A cooling fan's rotor turns on this pin at up to 3,000 rpm, in any position, for years on one filling of oil. 200,000 are needed a year.

Measured along the axis from the lower face of the rotor's plastic boss:
- Above 0, the boss (6.4 mm across) is moulded round the pin. The plastic ends at +4.2, and the pin mustn't work loose in it.
- From 0 to −0.5 and from −6.5 to −7.0 there are thrust washers with 3.1 mm bores.
- From −0.5 to −6.5 there is an oil-filled bronze bush, bore 3.0 mm.
- A slit lock washer, 0.5 mm thick with a 2.3 mm bore, is pushed on from below and keeps the rotor in with 0.3 mm of end play.
- Free room ends at −10.

It carries the rotor's weight of about 0.2 N, a blade thrust of the same order and bearing friction.

Wear and the oil film matter here, not strength. Stainless 420 can be hardened to outlast the bronze and needs no plating on the running surface. The pin is cut from wire, grooved, hardened, then ground to 2.97 mm, which leaves 0.03 mm in the bush for oil.

It is 12.2 mm long: 3.6 mm in the boss, with 0.6 mm of plastic left above it, and 8.6 mm below. A groove 1 mm wide and 2.5 mm in diameter sits well inside the boss, where the plastic flows in and locks the pin lengthwise.

The lock washer's groove is 2.3 mm in diameter and 0.6 mm wide, from −7.2 to −7.8. When the rotor lifts, the washer rests on the groove's lower face and meets the thrust washer after 0.3 mm. Both ends have 0.5 mm chamfers, and the lower one spreads the slit washer as it is pushed on.

The part in OpenSCAD (millimetres):

```openscad
// Shaft. z = 0 is its lower end; the boss's lower face, from which the brief measures, is at z = 8.6.

$fn = 96;

SHAFT_D = 3;
SHAFT_L = 12.2;
SHAFT_PLAY = 0.03;
SHAFT_POINT = 0.5;
// diameter, from, to: for the clip, and to key the hub
CLIP_GROOVE = [2.3, 0.8, 1.4];
KEY_GROOVE = [2.5, 10, 11];

eps = 0.01;

module pin(r, l, point) {
    rotate_extrude()
        polygon([
            [0, 0],
            [r - point, 0],
            [r, point],
            [r, l - point],
            [r - point, l],
            [0, l]
        ]);
}

module groove(d, start, end) {
    translate([0, 0, start])
        difference() {
            cylinder(r = SHAFT_D, h = end - start);
            translate([0, 0, -eps])
                cylinder(d = d, h = end - start + 2 * eps);
        }
}

difference() {
    pin((SHAFT_D - SHAFT_PLAY) / 2, SHAFT_L, SHAFT_POINT);
    for (g = [CLIP_GROOVE, KEY_GROOVE])
        groove(g[0], g[1], g[2]);
}
```
